A spring pushes down on the turning wheel shaft of a robot mop, but must not turn with it. Something has to sit between them. Heights are from the top of the shaft's collar.

- Shaft 4 mm, collar 6.2 mm across, turning at 300 rpm for hours.
- Spring: 11 mm outside, 9.7 inside, 10.9 mm long as fitted, 5.9 mm when solid. Its upper end is held at +4.8. Force up to 4.8 N.
- Below the collar, a neck 6.4 to 6.6 mm across stands in a cup of 13.6 mm bore, whose floor is at -7.6.
- The shaft can rise 2 mm; then this part must meet a fixed stop, 7.4 mm across, that lies at +3.
- Greased once, damp surroundings.
- 100,000 a year.

A flat washer fails on room. On a 1 mm disc the spring would have 3.8 mm, less than its solid length. The cup below has the space, so the washer becomes a hat turned over the neck: its crown lies on the collar and its brim carries the spring at -6.1, which gives the full 10.9 mm.

The crown is 1 mm thick, so it meets the stop after exactly 2 mm of rise. Its bore is 4.15 mm, free on the shaft.

The hat's side wall is about 1 mm thick. It passes between the neck and the inside of the spring and centres the spring. The brim, 11.8 mm across, clears the cup's wall, and its underside stays 0.5 mm off the floor.

I mould it in acetal, which slides well on steel. With 4.8 N on about 17 mm² the pressure is only 0.3 MPa.

The part in CadQuery (millimetres):

```python
"""Thrust washer. Hat-shaped thrust washer: the spring stands on its brim, and its crown bears on the shaft's collar, at z = 0."""

import math
import cadquery as cq

DRAFT = 1
SHAFT_D = 4  # of the shaft through the washer
COLLAR = (6.2, 0.8)
RUN_PLAY = 0.15  # in the greased bores
RUN_D = SHAFT_D + RUN_PLAY
NECK_TOP = 37  # above the floor the robot stands on, like WASHER_Z and SPRING_Z; the collar's top is at 37.8
WASHER_Z = NECK_TOP + COLLAR[1]
WASHER_T = 1
WASHER_R = (3.65, 4.75, 5.9)  # inside its skirt, inside the spring, its brim
SPRING_Z = 31.7


def lean(height, angle=DRAFT):
    """What a drafted wall leans over that height."""
    return abs(height) * math.tan(math.radians(angle))


inner, outer, brim = WASHER_R
seat = SPRING_Z - WASHER_Z
crown = outer - lean(WASHER_T - seat)
washer = (
    cq.Workplane("XZ")
    .polyline([(RUN_D / 2, 0), (RUN_D / 2, WASHER_T), (crown, WASHER_T), (outer, seat), (brim, seat), (brim, seat - WASHER_T),
               (inner + lean(WASHER_T - seat), seat - WASHER_T), (inner, 0)])
    .close()
    .revolve(360, (0, 0, 0), (0, 1, 0))
)
# the crown's rim, the corner under the spring, the corner inside the skirt
for edge_r, fillet_r in ((crown, 0.8), (outer, 0.2), (inner, 0.3)):
    washer = washer.edges("%CIRCLE").filter(lambda e: abs(e.radius() - edge_r) < 1e-4).fillet(fillet_r)

result = washer
```
